A driverless forklift's welded body needs its right wall, 150 a year, standing on the floor plate from the rear bulkhead to the hood's edge 368 mm ahead, and 740 mm high to meet the battery lid. Measured ahead of that bulkhead and above the floor, it carries a junction box at (128, 540) on M5 screws 186 × 40 mm apart, a hose clamp on one M6 screw at (46, 420), a 22.5 mm lead grommet at (208, 30), and a flush 60 mm square stop-button panel centred at (58, 710) with 8 mm lower corners. A pump motor that needs cooling air stands 25 mm inside the wall, its axis 330 mm ahead, from 460 to 680 mm up; the drive wheel's load bends the wall with 3 kN·m.

Bending hardly troubles a wall this tall: 3 kN·m gives about 4 MPa in 10 mm plate, even where the stop panel's notch leaves 680 mm of height. The screws decide the thickness. At 10 mm the plate takes M5 and M6 threads directly, so the junction box and hose clamp need no nuts outside.

It is a flat laser-cut piece of S355, welded to its neighbours along the edges. The stop panel's notch is open at the top, so the panel drops in from above, and its lower corners are rounded to 8 mm to avoid sharp corners in the wall.

Five slots, 60 × 11 mm and 40 mm apart, lie beside the pump motor between 500 and 660 mm up. They let its heat out where the wall is closest, and cost no extra operation on the laser.

CAD program (FreeCAD, mm):

```python
"""Right side.

x runs rearwards and y up: the rear bulkhead's front face is at x = -192, the floor plate's top at y = 60.
The wall's inner face is z = 0.
"""

import FreeCAD as App
import Part
from FreeCAD import Vector

SIDES = (1, -1)
PANEL_HOLE = 22.5


def grid(x, y, dx, dy):
    """Four points dx and dy apart about (x, y)."""
    return [(x + i * dx / 2, y + j * dy / 2) for j in SIDES for i in SIDES]


HOOD_BACK = -560
BODY_BACK = -180
WALL_TOP = 800
FLOOR_Z = 40
FLOOR_T = 20
FLOOR_TOP = FLOOR_Z + FLOOR_T
SIDE_T = 10
BULKHEAD_T = 12
BAY_BACK = BODY_BACK - BULKHEAD_T
BAY_FRONT = -440
ENGINE_Y = BAY_FRONT - BULKHEAD_T
SIDE_STOP = (-250, 770)
STOP_PLATE_HALF = WALL_TOP - SIDE_STOP[1]
SILL_WAY = (-400, 90)
PACK_AT = (310, ENGINE_Y - 70, 480)
HOSE_CLAMP_Y = -238
FIELD_BOX, FIELD_BOX_AT = (200, 70, 36), (-320, 600)


def rect(x0, x1, y0, y1):
    return Part.makeBox(x1 - x0, y1 - y0, SIDE_T, Vector(x0, y0, 0))


def holes(d, points):
    return [Part.makeCylinder(d / 2, SIDE_T, Vector(x, y, 0)) for x, y in points]


def slot(length, width, x, y):
    """A slot along x, centred on (x, y)."""
    r = width / 2
    a = length / 2 - r
    p1, p2 = Vector(x - a, y - r, 0), Vector(x + a, y - r, 0)
    p3, p4 = Vector(x + a, y + r, 0), Vector(x - a, y + r, 0)
    wire = Part.Wire([
        Part.LineSegment(p1, p2).toShape(),
        Part.Arc(p2, Vector(x + a + r, y, 0), p3).toShape(),
        Part.LineSegment(p3, p4).toShape(),
        Part.Arc(p4, Vector(x - a - r, y, 0), p1).toShape(),
    ])
    return Part.Face(wire).extrude(Vector(0, 0, SIDE_T))


def lugs(size):
    """The screw holes in the flange of a boxed unit."""
    w, h, _ = size
    return grid(0, 0, w - 14, h - 30)


plate = rect(HOOD_BACK, BAY_BACK, FLOOR_TOP, WALL_TOP)

# notch for the stop plate, its lower corners rounded
notch = rect(SIDE_STOP[0] - STOP_PLATE_HALF, SIDE_STOP[0] + STOP_PLATE_HALF,
             SIDE_STOP[1] - STOP_PLATE_HALF, WALL_TOP)
corners = [e for e in notch.Edges
           if abs(e.CenterOfMass.z - SIDE_T / 2) < 0.01 and e.CenterOfMass.y < SIDE_STOP[1]]
notch = notch.makeFillet(8, corners)

cuts = [notch]
cuts += holes(PANEL_HOLE, [SILL_WAY])
cuts += holes(5, [(FIELD_BOX_AT[0] + y, FIELD_BOX_AT[1] + z) for y, z in lugs(FIELD_BOX)])
cuts += holes(6, [(HOSE_CLAMP_Y, PACK_AT[2])])
for z in range(560, 721, 40):  # cooling slots beside the pump motor
    cuts.append(slot(60, 11, HOOD_BACK + 55, z))

result = plate.cut(cuts)
Part.show(result)
```
